Background: a transformer of up to 180 kg is lifted by a four-leg sling from its two top core clamps. Each clamp needs two points to take a shackle.

Requirements:
- Weld to the clamp's core-side face, which is flat for 68 mm of height. The steel is 3 mm thick.
- Along the clamp there is 78 mm free, between a tie bolt's sleeve and a bracket.
- The two clamps face each other 127 mm apart, with a shackle point on each. Shackles must go in from between them, and the sling rises straight out of the top.
- Take 3/8 or 1/2 in shackles.
- Each point carries 1,020 N, since two legs may take the whole load, leaning up to 30 degrees any way.
- Four per unit, 4,000 a year.

A shackle needs space on both sides of the plate it grips, so the plate must stand off the clamp. A channel welded by its two legs does that with one blank and two bends, in 3 mm S235, as thick as the clamp. It is laser cut, and painted after welding.

It is 70 mm wide, 56 high and 26 deep. That leaves 23 mm behind the plate for the shackle and 75 mm between facing eyes. The top is open to the sling.

The hole is 24 mm, with 12 mm of steel above it. The worst pull is the sideways part of a leaning leg, 1,020 x sin 30° = 510 N, bending the plate between its legs. Taken as simply supported over 67 mm, that is 8.5 Nm on the 48 mm³ left beside the hole: 178 MPa against a yield of 235. The rim above is loaded hardest, so a proof pull must confirm it.

CAD program (FreeCAD, mm):

```python
"""Lifting eye."""

import FreeCAD as App
import Part
from FreeCAD import Vector

BACK = Vector(0, 1, 0)
PLATE = 3
EYE_W = 70
EYE_DEPTH = 26
EYE_H = 56
EYE_HOLE = 24
EYE_RIM = 12


def rounded_block(width, depth, radius):
    """A block below z = 0 with its two upright back edges rounded."""
    block = Part.makeBox(width, depth, EYE_H, Vector(-width / 2, 0, -EYE_H))
    edges = [
        e for e in block.Edges
        if e.BoundBox.ZLength > EYE_H / 2 and e.CenterOfMass.y > depth / 2
    ]
    return block.makeFillet(radius, edges)


# A channel welded by its legs to the inner face of a top clamp, open to the cable above
outside = rounded_block(EYE_W, EYE_DEPTH, 2 * PLATE)
inside = rounded_block(EYE_W - 2 * PLATE, EYE_DEPTH - PLATE, PLATE)
eye = outside.cut(inside)

hole = Part.makeCylinder(
    EYE_HOLE / 2, 3 * PLATE,
    Vector(0, EYE_DEPTH - 2 * PLATE, -EYE_RIM - EYE_HOLE / 2), BACK,
)
eye = eye.cut(hole)

result = eye
Part.show(result)
```
